We need the rear half of the round cover over a robot's base, 150 a year. It must come off straight backward for a battery change, with the cover above left in place.

Datum: the robot's vertical axis and the floor; y points back, angles run from +x.

- Below: a skirt, top at z = 82. Above: a fixed cover of 250 mm radius, underside at z = 261.
- That cover stands on posts at (±140, 100), 25 mm thick, necked to 16 mm from z = 257.7 up.
- A tower 195 wide and 165 deep rises through the top.
- A matching front half meets it at y = 0.
- Four brackets at 20, 55, 125 and 160° have M4 nuts at z = 100. Their faces stand 250.6 mm out at z = 82 and lean in 1.1°.
- Push-in sonars, 18.5 mm, at 35, 70, 110 and 145°, z = 195; a 16 mm charging socket at 100°, z = 130.

Knocks from feet and trolleys.

A large, shallow, painted cover at 150 a year suits vacuum forming: one tool and no press mould. I form a complete round tub in ABS and part it at y = 0, taking 0.5 mm off this side of the seam. The 3 mm wall takes knocks and suits the sonars' barbs. Forming thins the sheet, though: the tub has 2.4 times the area of the disc it is drawn from, so 3 mm sheet would leave only 1.3 mm on average. It must start as 8 mm sheet, pushed into a hollow tool by a plug so that it thins evenly, to about 3.4 mm. The inside is then milled to 3 mm beside the slots, at the brackets and round the sonar holes. The first tub is cut up and measured before more are formed.

The outside radius is 254 mm at the bottom rim. The wall leans in by 1.1°, which is the draft and also lies along the brackets. At the top that leaves about 250.5 mm, in line with the cover above.

Backward removal shapes the top. Two slots run from the seam to the posts, 17 mm wide for the 16 mm necks, with mouths flared to 22 mm so the shell finds its way on. The 3 mm top slides in the 3.3 mm between ledge and cover, so it is held up even with the screws out. The tower passes through half of a 220 × 190 mm window, open at the seam. Four M4 screws, the sonars and the socket go through holes drilled square to the leaning wall.

The part in FreeCAD (millimetres):

```python
"""Rear base shell. With its four screws out, it stays on its slots, and slides off backward."""

import math

import FreeCAD as App
import Part
from FreeCAD import Vector

SIDES = (-1, 1)
CLEAR = {2.2: 2.7, 3: 3.4, 4: 4.5, 5: 5.5, 6: 6.6}  # clearance holes
CHASSIS_T = 6  # the robot's base plate; the skirt's top lies on it
WALL = 3  # plastic covers
DRAFT = 1.1  # of formed and moulded covers


def pairs(x, *ys):
    """Places left and right of the middle."""
    return [(side * x, y) for y in ys for side in SIDES]


def tan(angle):
    return math.tan(math.radians(angle))


PLATE_Z = 73
FLOOR_Z = PLATE_Z + CHASSIS_T
SKIRT_TOP = FLOOR_Z + WALL
BASE_R, BASE_TOP = 254, 261  # the base tapers by its draft
FRAME_WINDOW = (220, 190)
COVER_SCREWS_REAR = pairs(140, 100)
LEDGE_NECK_D = 16
REAR_BRACKETS = (20, 55, 125, 160)
BRACKET_Z = 100
SONARS, SONAR_Z, SONAR_D = (35, 70, 110, 145), 195, 18.5
SOCKET_ANGLE, SOCKET_Z, SOCKET_D = 100, 130, 16  # charge socket, beside the battery's handle
SEAM = 0.5  # half the gap between front and rear shells


def tub(radius, rim, bottom, edge, wall=0, past=0):
    """A drafted round tub, open at the height rim. With wall: the room inside it; past lengthens it beyond the rim."""
    depth = bottom - rim - wall
    body = Part.makeCone(radius - wall + past * tan(DRAFT), radius - wall - depth * tan(DRAFT),
                         depth + past, Vector(0, 0, rim - past))
    top_edge = [e for e in body.Edges if abs(e.CenterOfMass.z - (rim + depth)) < 0.001]
    return body.makeFillet(edge - wall, top_edge)


def on_base(angle, z):
    """A place on the outside of the base's wall, facing out."""
    turn = App.Placement(Vector(0, 0, 0), App.Rotation(Vector(0, 0, 1), angle))
    out = App.Placement(Vector(BASE_R - (z - SKIRT_TOP) * tan(DRAFT), 0, z),
                        App.Rotation(Vector(0, 1, 0), 90 - DRAFT))
    return turn * out


def base_half():
    body = tub(BASE_R, SKIRT_TOP, BASE_TOP, 5)
    room = tub(BASE_R, SKIRT_TOP, BASE_TOP, 5, WALL, 5)
    rear = Part.makeBox(2 * BASE_R + 20, BASE_R + 10, BASE_TOP + 10, Vector(-BASE_R - 10, SEAM, 0))
    return body.cut(room).common(rear)


LEDGE_SLOT = LEDGE_NECK_D + 1
LEDGE_MOUTH = (24, 12)
PAST_SEAM = 4


def ledge_slot(x, y):
    """A slot from the seam to a cover standoff, with a flared mouth."""
    r, z = LEDGE_SLOT / 2, BASE_TOP
    flank = [(LEDGE_MOUTH[0] / 2, -PAST_SEAM), (r, LEDGE_MOUTH[1]), (r, y)]
    right = [Vector(x + u, v, z) for u, v in flank]
    left = [Vector(x - u, v, z) for u, v in flank[::-1]]
    end = Part.Arc(right[-1], Vector(x, y + r, z), left[0]).toShape()
    mouth = Part.makeLine(left[-1], right[0])
    wire = Part.Wire([*Part.makePolygon(right).Edges, end, *Part.makePolygon(left).Edges, mouth])
    return Part.Face(wire).extrude(Vector(0, 0, -2 * WALL))


def frame_window():
    length, width = FRAME_WINDOW
    window = Part.makeBox(length, width, 2 * WALL, Vector(-length / 2, -width / 2, BASE_TOP - 2 * WALL))
    corners = [e for e in window.Edges if abs(e.Length - 2 * WALL) < 0.001]
    return window.makeFillet(10, corners)


def rear_base_holes():
    return [*[(on_base(a, BRACKET_Z), CLEAR[4]) for a in REAR_BRACKETS],
            *[(on_base(a, SONAR_Z), SONAR_D) for a in SONARS],
            (on_base(SOCKET_ANGLE, SOCKET_Z), SOCKET_D + 0.2)]


shell = base_half()
shell = shell.cut(frame_window())
for x, y in COVER_SCREWS_REAR:
    shell = shell.cut(ledge_slot(x, y))
for place, d in rear_base_holes():
    hole = Part.makeCylinder(d / 2, 4 * WALL, Vector(0, 0, -2 * WALL))
    shell = shell.cut(hole.transformed(place.toMatrix()))

result = shell
Part.show(result)
```
